A delivery robot's lid swings up 75° about a hinge just behind its front edge. Under that edge is a groove that would take a finger. Please fill it with a piece that moves with the lid.

Datum: the hinge axis, with x from the middle.
- The lid's skin is 3 mm thick. Its front face is bowed at 950 mm radius and lies 19 mm ahead of the axis at x = 0. Its lower edge is 8.75 mm below the axis.
- The fixed edge of the nose passes 22 mm from the axis at x = 0, and 12 mm at x = ±170.
- Hinge lugs fill x = 104 to 129 on both sides, with knuckles of 5.75 mm radius round the axis. Their pins, with head and clip, reach from x = 102 to 132.

The gap to the nose must stay too small for a finger at every lid angle. The piece shows, outdoors, and has to match the painted lid. It carries no load but stray hands. We need 500 a year.

A gap stays constant in rotation only if the moving face is round about the hinge. I give each point of the face the radius at which the lid's lower edge swings there: 20.9 mm in the middle and 9.5 mm at x = ±170. That leaves about 1 mm to the nose in the middle and a few millimetres at the ends. Once the lid is 35 to 45° open, the round face has gone by and the skin's own front face passes the nose, so the gap grows. At 75° it is about 3 mm in the middle. At x = ±170, measured square to the skin, the nose's edge then lies 9.6 mm from the axis and the skin 3.7 mm, which leaves 5.9 mm. A finger needs about 8 mm, so it still stays out.

The guard is a strip 340 mm long that reaches 9.5 mm back from the lid's face. It laps 8 mm up behind the skin, which gives a face to bond. A lip 316 mm wide fills in under the skin's edge. Notches from x = 99 to 134 clear the hinge lugs, and only the front 5.5 mm runs on past them.

The barrel of changing radius, the step behind the skin and the notches would make an awkward mould for 500 pieces. I print it in PA12 powder and paint it with the lid.

The model, in CadQuery:

```python
"""Brow guard, drawn where it sits in the robot with the lid shut: x runs across from the middle, the nose points to -y, and z is the height above the floor.
The hinge axis lies at y = -322, z = 629.75."""

from math import degrees, hypot, radians, sqrt, tan
import cadquery as cq

RING_Z, LINER_Z = 619.5, 640  # top of the frame, underside of the lid's liner
HINGE_Y = -322
HINGE_Z = (RING_Z + LINER_Z) / 2
WALL = 3
DRAFT = tan(radians(1.5))
NOSE_ROWS = [(205, -328, 640, 224), (280, -333, 710, 230), (390, -339, 790, 237), (515, -342, 850, 241), (645, -341, 950, 241)]  # z, tip, bow radius, half width
BROW_Z = 621
GUARD_HALF, GUARD_DEPTH, GUARD_LAP, GUARD_NOTCH = 170, 9.5, 8, (99, 134, 622.5, 5.5)  # the notch clears a hinge: its ends, floor and depth
GUARD_LIP = (158, 0.6, 850)  # under the brow's edge, and nowhere thinner than 0.8: half width, setback in the middle, bow radius


def bowed_plan(z, tip, bow, inset=0.0):
    """A round plan at height z, whose bowed front lies at y = tip, drawn in by inset."""
    return cq.Workplane("XY", origin=(0, tip + bow, z)).circle(bow - inset)


def brow():
    """The tongue of the lid between the lamps."""
    width, height, length = 2 * 204, 660 - BROW_Z, 60
    grow = length * DRAFT  # both sides together
    return (
        cq.Workplane("XZ", origin=(0, -285, BROW_Z + height / 2))
        .rect(width + grow, height + grow)
        .workplane(offset=length)
        .rect(width, height)
        .loft(ruled=True)
    )


def brow_reach(x):
    """How far the brow's lower edge lies from the hinge."""
    _, tip, bow, _ = NOSE_ROWS[-1]
    return hypot(tip + bow - sqrt(bow ** 2 - x ** 2) - HINGE_Y, BROW_Z - HINGE_Z)


def lid_form(t):
    """The front of the lid, drawn in by t at the brow's edge."""
    _, tip, bow, _ = NOSE_ROWS[-1]
    return bowed_plan(BROW_Z - 15, tip, bow, t - 15 * DRAFT).extrude(130, taper=degrees(DRAFT))


def make_brow_guard():
    """Fills the groove under the brow. Its face is round about the hinge, so the gap to the nose stays small as the lid turns"""
    _, tip, bow, _ = NOSE_ROWS[-1]
    (inner, outer, floor, thin), (lip, setback, lip_bow) = GUARD_NOTCH, GUARD_LIP

    face = [(GUARD_HALF * k / 5, brow_reach(GUARD_HALF * k / 5)) for k in range(-5, 6)]
    guard = (
        cq.Workplane("XZ", origin=(0, HINGE_Y, HINGE_Z))
        .spline(face)
        .lineTo(GUARD_HALF, 0)
        .lineTo(-GUARD_HALF, 0)
        .close()
        .revolve(360, (0, 0, 0), (1, 0, 0))
    )
    guard = guard.intersect(bowed_plan(BROW_Z + GUARD_LAP, tip + setback, lip_bow).extrude(-30))
    guard = guard.cut(bowed_plan(BROW_Z, tip, bow, GUARD_DEPTH).extrude(30, both=True))

    # the lid's wall, and the ends beyond the lip
    ends = (
        cq.Workplane("XY", origin=(0, HINGE_Y, BROW_Z))
        .pushPoints([(-GUARD_HALF, 0), (GUARD_HALF, 0)])
        .box(2 * (GUARD_HALF - lip), 30, 20)
    )
    guard = guard.cut(brow().union(ends).cut(lid_form(WALL)))

    # the hinge notches, which leave the front standing below their floor
    middle = (inner + outer) / 2
    notches = (
        cq.Workplane("XY", origin=(0, HINGE_Y, floor))
        .pushPoints([(-middle, 0), (middle, 0)])
        .box(outer - inner, 60, 50)
        .cut(bowed_plan(floor, tip, bow, -1).circle(bow - thin).extrude(-30))
    )
    return guard.cut(notches)


result = make_brow_guard()
```
